Graphite packing seals a sliding 40 mm valve stem in a box of 60 mm bore. We need the piece that passes the clamping force to that packing, 400 a year. With fresh packing the top ring lies 14.5 mm below the box's mouth, and the piece must be able to follow it at least 6 mm further as it wears. A separate oval flange with a 44 mm hole presses on it from above with up to 31 kN; that flange may tilt slightly as its two nuts are tightened, and its underside can sit no more than 20 mm above the mouth. The stem must not be scored. Leaks of water or steam will wet it.

Wet service and a load of 31 kN suit stainless steel 420, turned from bar, nose first.

The nose is 59.7 mm across and 22 mm long. It starts 14.5 mm deep in the box, which leaves 7.5 mm of take-up before the collar lands on the mouth. The clearance is 0.15 mm a side in the box and 0.3 mm round the stem, with a bore of 40.6 mm over the lower 14 mm. The box therefore guides the gland before it can touch the stem. With that bore all the way up, this would hold only while the gland stands straight. A tilted flange can tip it by 0.3 mm over the 14 mm of nose that the box guides. The bore's upper end, 12.5 mm above the mouth, then moves 0.15 + 12.5 × 0.3 / 14 = 0.42 mm, which is 0.12 mm more than a clearance of 0.3 mm, and could score the stem. The upper 13 mm of the bore is therefore opened to 42 mm. Its clearance there is 1 mm, so 0.58 mm is left when the gland tips. The narrow part below moves at most 0.15 + 0.5 × 0.3 / 14 = 0.16 mm and stays clear too.

A collar 68 mm wide and 5 mm thick stops it from vanishing into the box. Its top is bevelled outside 56 mm, so a tilted flange presses near the stem and not on the rim. The flat left under the flange, from 44 to 56 mm, is 940 mm² and bears 33 MPa.

The part in CadQuery (millimetres):

```python
"""Gland. Origin in the nose's end face, on the packing, 14.5 mm below the box's mouth when fresh; z points up, out of the box."""

import cadquery as cq

PLAY = 0.3  # on the diameter of what is only located
BOX_BORE = 60
GLAND_NOSE, GLAND_COLLAR_D, GLAND_COLLAR_H, GLAND_BORE = 22, 68, 5, 40.6
RELIEF_D, RELIEF_H = 42, 13  # the bore's upper end, clear of the stem when the gland tips

nose, collar, bore, top = (BOX_BORE - PLAY) / 2, GLAND_COLLAR_D / 2, GLAND_BORE / 2, GLAND_NOSE + GLAND_COLLAR_H
outside = [(nose - 0.5, 0), (nose, 0.5), (nose, GLAND_NOSE), (collar, GLAND_NOSE), (collar, top - 2), (collar - 6, top)]
relief, step = RELIEF_D / 2, top - RELIEF_H
inside = [(relief, top), (relief, step), (bore, step), (bore, 0)]

result = (
    cq.Workplane("XZ")
    .polyline(outside + inside)
    .close()
    .revolve(360, (0, 0, 0), (0, 1, 0))
)
```
